Carries the moving end of a cable drag chain beside a travelling machine column.

- Datum: the corner where the column's flat side meets an upright sheet-steel cable riser. "Out" is away from the column; "back" is away from the riser.
- Riser: 3 mm sheet. Its lower edge lies level, runs 737 mm out along the datum plane and 100 mm back along the column. At the outer end a lip turns 70 mm back. Both bends are rounded at 15 outside.
- Chain end: 234 mm wide, centred 600 out, its underside level with the riser's lower edge. Two M8 threads face down, 310 back, at 491.5 and 708.5 out.
- A cable-tie rail, 275 long, is to be welded on top, 240 back and centred on the chain.
- Load: about 300 N down and 300 N along the travel. 6 m/min.
- Chips and oil. Six a year.

Everything that this part touches lies in one level plane, so it can stay a flat plate: laser cut from 6.35 mm S235, welded under the riser's lower edge and painted with it. No bend is needed.

Its long edge follows the riser over the full 737, which gives a long weld. Opposite, it is 274 wide, the chain plus 20 on each side, and ends 30 past the two 9 mm chain holes. A slanting edge joins this end to the riser's foot at the column. It puts metal on the line from load to column and leaves out the corner that would do nothing.

300 N at 310 mm is 93 N m. If only the end's width of 274 carried it, the stress would be 93,000 / 1,841 = 51 MPa. The push along the travel runs in the plate's own plane. Two corners are rounded at 10 because people pass them. They also pass the outer corner under the riser, which is rounded at 15 to follow the riser's bend. A square corner would stand 6 mm out of it.

The part in OpenSCAD (millimetres):

```openscad
// Chain arm. The datum corner lies at x = RISER_X, y = COLUMN_Y; out is +y and back is -x.
// Riser, chain and rail stand on the top face, z = PLATE_6.

$fn = 96;

CLEAR_8 = 9;  // ISO 273
PLATE_6 = 6.35;
COLUMN_Y = 680;
X_CHAIN = [56, 200, 84, 234, 200, 91];  // drag chain: inside, outside, radius, pitch
X_CHAIN_AT = [-1720, 1280];  // its loop's centre
X_CHAIN_RUNS = [130, 990];  // fixed and moving run
RISER_X = -450;
RISER_FLANGE = 100;
RISER_BEND_R = 15;  // outside
RISER_EDGE = X_CHAIN_AT[1] + X_CHAIN[3] / 2 + 20;

screw_x = X_CHAIN_AT[0] + X_CHAIN_RUNS[1] - 30;
screw_pitch = (X_CHAIN[1] + X_CHAIN[3]) / 2;
tip = screw_x - 30;
tip_low = 2 * X_CHAIN_AT[1] - RISER_EDGE;
tip_r = 10;
eps = 0.1;

// Angle between the tip's end and the sloping edge
tip_angle = 90 + atan2(tip_low - COLUMN_Y, RISER_X - RISER_FLANGE - tip);

module arm_outline() {
    hull() {
        polygon([
            [RISER_X - RISER_FLANGE, COLUMN_Y],
            [RISER_X, COLUMN_Y],
            [RISER_X, RISER_EDGE - RISER_BEND_R]
        ]);
        translate([RISER_X - RISER_BEND_R, RISER_EDGE - RISER_BEND_R])
            circle(r = RISER_BEND_R);  // flush with the riser's bend
        translate([tip + tip_r, RISER_EDGE - tip_r])
            circle(r = tip_r);
        translate([tip + tip_r, tip_low + tip_r / tan(tip_angle / 2)])
            circle(r = tip_r);
    }
}

difference() {
    linear_extrude(height = PLATE_6)
        arm_outline();

    for (side = [-1, 1])
        translate([screw_x, X_CHAIN_AT[1] + side * screw_pitch / 2, -eps])
            cylinder(d = CLEAR_8, h = PLATE_6 + 2 * eps);
}
```
